In a two-finger gripper, one servo crank moves both fingers through a pair of links. This is the link.
- It joins a pin on the crank to a pin on a finger's arm, 22.3 mm apart between centres. Both pins are fixed steel bushes, 5 mm in diameter, and the link turns on them.
- On the finger's pin it has 1.9 mm between two shoulders.
- On the crank's pin two links lie on top of each other in 3.6 mm. They must not bind.
- A servo stalled on a cube loads it with 45 N. If one finger jams fully open, its link alone takes 290 N, in pull or push.
- Used outdoors in dry, dusty air, without grease.
- Number needed: 200 a year.

Two links have to share 3.6 mm, so each is 1.5 mm thick, which leaves 0.6 mm of play in the stack and 0.4 mm at the finger's end. A flat piece of that kind is laser-cut from aluminium 5052 sheet, then tumbled to take off the burr and anodised, which gives the faces that rub a hard skin.

The holes are 5.2 mm, 0.2 mm free on their bushes. The eyes are 9 mm across. Beside a hole that leaves (9 - 5.2) x 1.5 = 5.7 mm², where 45 N gives 8 MPa and a jam's 290 N gives 51 MPa, well within what the alloy bears.

Between the eyes the link narrows to 6 mm, with 3 mm radii where it meets them. Over so short a length, a push of 290 N is far from buckling it.

Both ends are alike and the sheet has no upper side, so it can't be fitted the wrong way round.

The model, in CadQuery:

```python
"""Finger link."""

import cadquery as cq

SHEET = 1.5
EYE_R = 4.5
LINK_L = 22.3
LINK_WAIST = 6
PIVOT_HOLE = 5.2

pivots = [(0, 0), (LINK_L, 0)]

link = (
    cq.Workplane("XY")
    .box(LINK_L, LINK_WAIST, SHEET, centered=(False, True, False))
    .union(cq.Workplane("XY").pushPoints(pivots).circle(EYE_R).extrude(SHEET))
)
link = (
    link.edges("|Z")
    .filter(lambda e: abs(abs(e.Center().y) - LINK_WAIST / 2) < 0.01)
    .fillet(3)
)
link = link.cut(
    cq.Workplane("XY").pushPoints(pivots).circle(PIVOT_HOLE / 2).extrude(SHEET)
)

result = link
```
